This hollow shaft carries everything that spins in a robot joint. z is in mm from the housing's seat toward the gear.

- Bearings 40 x 52 x 7: inner rings at z -42 to -35 and 2 to 9.
- Motor rotor: bore 51, z -28.5 to -5.5, fitted from the rear.
- Wave generator: z 34 to 47.5; brake disc and encoder ring: z -69.5 to -43.5. All have a 39 mm bore with two flats 36 mm apart. The wave generator thrusts both ways.
- Lip seals: one for a 40 mm shaft at z 10.5 to 14.5, one for 35 mm at z 48 to 52. Grease must stay at the gear.
- A 30 mm cable tube runs through the middle and turns on its own.
- Up to 4.2 N m at 3,630 rpm.
- 200 a year.

The cable tube sets the bore: 32 mm leaves 1 mm all round. The thinnest wall that carries torque, at the flats, is then 2 mm. Treated as a thin tube it sees about 1 MPa at 4.2 N m, so fits and running surfaces decide the rest.

The shaft is turned from C45, hardened under the seals and ground on its seats. The diameters step down from the rotor both ways, so every part slides on from its own end. The rotor seat is 50.94 mm, which leaves 0.06 mm for adhesive, with a 54 mm rim as its stop.

The journals are 40.006 mm. The seal's track beside the front one is 0.1 mm smaller, so the bearing passes over it freely. The wave generator's seat is 39.02 mm, a light press against a small shoulder; with retaining compound it resists thrust both ways. Two pairs of milled flats carry the torque.

CAD program (CadQuery, mm):

```python
"""Motor shaft 32."""

import math
import cadquery as cq

SLIP = 0.04
BOND = 0.06
BEARING_W = 7
REAR_T = 6.5
SPIGOT = 2

# J1 and J2
flange_t, brim_t, ring_h, spline_h = 6, 4, 23, 14
stack, motor_l, rotor_bore = 23, 34, 51
shaft_d, shaft_bore, flat = 40, 32, 1.5
brake_h = 22.5
nose_seal = (35, 42, 4)

spline_z = flange_t + brim_t + ring_h + 1
spline_top = spline_z + spline_h
overhang = (motor_l - stack) / 2
carrier_z = -motor_l - 1 - SPIGOT
brake_z = carrier_z - REAR_T
encoder_z = brake_z - brake_h - 0.5
seal_floor = spline_top + nose_seal[2]

FRONT_BEARING_Z = 2
JOURNAL_FIT, CAM_FIT, TRACK_RELIEF = 0.006, 0.02, 0.1  # on the diameter: bearing journals k5; wave generator; the seal's track h11, which the bearing passes freely
RING_T = 3


def eased(points):
    """An outline in which each point with a third number is chamfered by it."""
    out = []
    for k, (u, v, *size) in enumerate(points):
        for other in (points[k - 1], points[(k + 1) % len(points)]) if size else ():
            part = size[0] / math.hypot(other[0] - u, other[1] - v)
            out.append((u + (other[0] - u) * part, v + (other[1] - v) * part))
        out += [] if size else [(u, v)]
    return out


# Levels along the shaft
cam, nose, tip = spline_z, spline_top - 0.5, seal_floor - 0.5
end, rear, back = encoder_z - RING_T, carrier_z + SPIGOT, -overhang - stack
front = FRONT_BEARING_Z + BEARING_W

# Radii
bore = shaft_bore / 2
tail = (shaft_d - 1 - SLIP) / 2
journal = (shaft_d + JOURNAL_FIT) / 2
relieved = (shaft_d - TRACK_RELIEF) / 2
cam_seat = (shaft_d - 1 + CAM_FIT) / 2
track = nose_seal[0] / 2
collar = shaft_d / 2 + 1.5
seat = (rotor_bore - BOND) / 2
shoulder = rotor_bore / 2 + 1.5

shaft_profile = [
    (bore, end, 0.3), (tail, end, 0.3), (tail, brake_z),
    (journal, brake_z, 0.3), (journal, rear),
    (collar, rear), (collar, back),
    (seat, back, 0.5), (seat, -overhang),
    (shoulder, -overhang), (shoulder, 2 - overhang),
    (collar, 2 - overhang), (collar, FRONT_BEARING_Z),
    (journal, FRONT_BEARING_Z), (journal, front),
    (relieved, front + 0.5), (relieved, cam, 0.2),
    (cam_seat, cam), (cam_seat, nose, 0.2),
    (track, nose), (track, tip, 0.3), (bore, tip, 0.2),
]

shaft = (
    cq.Workplane("XZ")
    .polyline(eased(shaft_profile))
    .close()
    .revolve(360, (0, 0, 0), (0, 1, 0))
)

# The two pairs of flats: for the wave generator, and for the brake disc and encoder ring
flat_y = tail - flat
for z0, z1 in ((cam, nose), (end, brake_z)):
    flats = (
        cq.Workplane("XY", origin=(0, 0, z0))
        .pushPoints([(0, side * (shaft_d + flat_y) / 2) for side in (-1, 1)])
        .rect(2 * shaft_d, shaft_d - flat_y)
        .extrude(z1 - z0)
    )
    shaft = shaft.cut(flats)

result = shaft
```
